Owners of a tyre inflator with a car-valve chuck also want to fill bicycle tyres with narrow valves, and this loose adapter joins the two. On one side the chuck grips an 8V1 thread, 7.7 mm across with 0.794 pitch; its mouth is 8 mm deep and has a 2 mm pin in the centre. On the other side the bicycle valve has a 6 mm stem and, at its end, a 5V2 thread, 5.2 mm across with 1.058 pitch, with a thin movable tip beyond. The joint must hold 8 bar, go on by hand with cold or wet fingers, and survive loose in a storage compartment. One goes with each of 100,000 machines a year.

The adapter is turned from free-cutting brass bar and nickel plated; its threads and inner grooves suit a lathe. A 10 mm tail carries the 8V1 thread, with a 3 mm hole that clears the chuck's pin.

The body is 19 mm across and 19 long, large enough for fingers, with two shallow grooves that help them to pull it. The grooves run round the body, so they give no hold against turning, and cold or wet fingers would slip on smooth nickel as they screw it on: a straight knurl on the 19 mm lands, of 1 mm pitch and 0.4 mm deep, gives them 60 ridges to turn it by. An 8 mm mouth leads the valve in. A 6.3 mm bore takes its stem, and the 5V2 thread below draws it home. Beyond the thread a 4.2 mm hole leaves room for the valve's tip.

The thread alone wouldn't seal, so a 10 mm groove in the bore holds an O-ring of 5 x 2.5 mm, which grips the 6 mm stem. The thinnest wall, 1.15 mm, is at the relief behind the tail's thread, and is ample for 8 bar.

The model, in CadQuery:

```python
"""Bicycle adapter."""

from math import radians, tan
import cadquery as cq

V8 = (7.7, 0.794)
V5 = (5.2, 1.058)


def turned(profile):
    """A profile of (radius, z), revolved about z."""
    return cq.Workplane("XZ").polyline(profile).close().revolve(360, (0, 0), (0, 1))


def post(d, z0, z1):
    """A round post, d across."""
    return cq.Workplane("XY", origin=(0, 0, z0)).circle(d / 2).extrude(z1 - z0)


def drilled(d, depth, point=118, thread=None):
    """A hole that goes down from z = 0; its thread is drawn at the major diameter."""
    top = [(thread[0] / 2, 0), (thread[0] / 2, -thread[2]), (d / 2, -thread[2])] if thread else [(d / 2, 0)]
    return turned([(0, 0), *top, (d / 2, -depth), (0, -depth - d / 2 * tan(radians(90 - point / 2)))])


def ring_cut(d, z0, z1):
    return cq.Workplane("XY", origin=(0, 0, z0)).circle(12).circle(d / 2).extrude(z1 - z0)


def knurl_cut(d, ridges, deep, z0, z1):
    """The V-grooves of a straight knurl, d across its ridges."""
    return cq.Workplane("XY", origin=(0, 0, z0)).polarArray(d / 2, 180 / ridges, 360, ridges).polygon(4, 2 * deep).extrude(z1 - z0)


BICYCLE_CAP = [(8.3, 19), (9.5, 17.8), (9.5, 0)]
BICYCLE_GROOVES, BICYCLE_SEAL = [(17.6, 3, 4.5), (17.6, 8, 9.5)], (10, 11.5, 14.7)  # seals on a 6 mm Presta stem
BICYCLE_KNURL = (19, 60, 0.4, -1, 19)  # 1 mm pitch, for fingers to turn it by; shallower than the grooves
BICYCLE_THREAD = (4.2, 23, 118, (*V5, 15))  # screws onto the valve's 5V2 cap thread, with room for its tip
V8_TAIL, V8_RELIEF = [(3.2, -10), (V8[0] / 2, -9.3), (V8[0] / 2, 0)], (6.5, -2, 0)

cap = turned([(0, 19), *BICYCLE_CAP, (0, 0)])
tail = turned([(0, -10), *V8_TAIL, (0, 0)])
result = cap.union(tail)

for groove in (*BICYCLE_GROOVES, V8_RELIEF):
    result = result.cut(ring_cut(*groove))
result = result.cut(knurl_cut(*BICYCLE_KNURL))

result = result.cut(post(3, -10, 19))
for hole in ((8, 2), (6.3, 8.5), BICYCLE_THREAD):
    result = result.cut(drilled(*hole).translate((0, 0, 19)))
result = result.cut(post(*BICYCLE_SEAL))
```
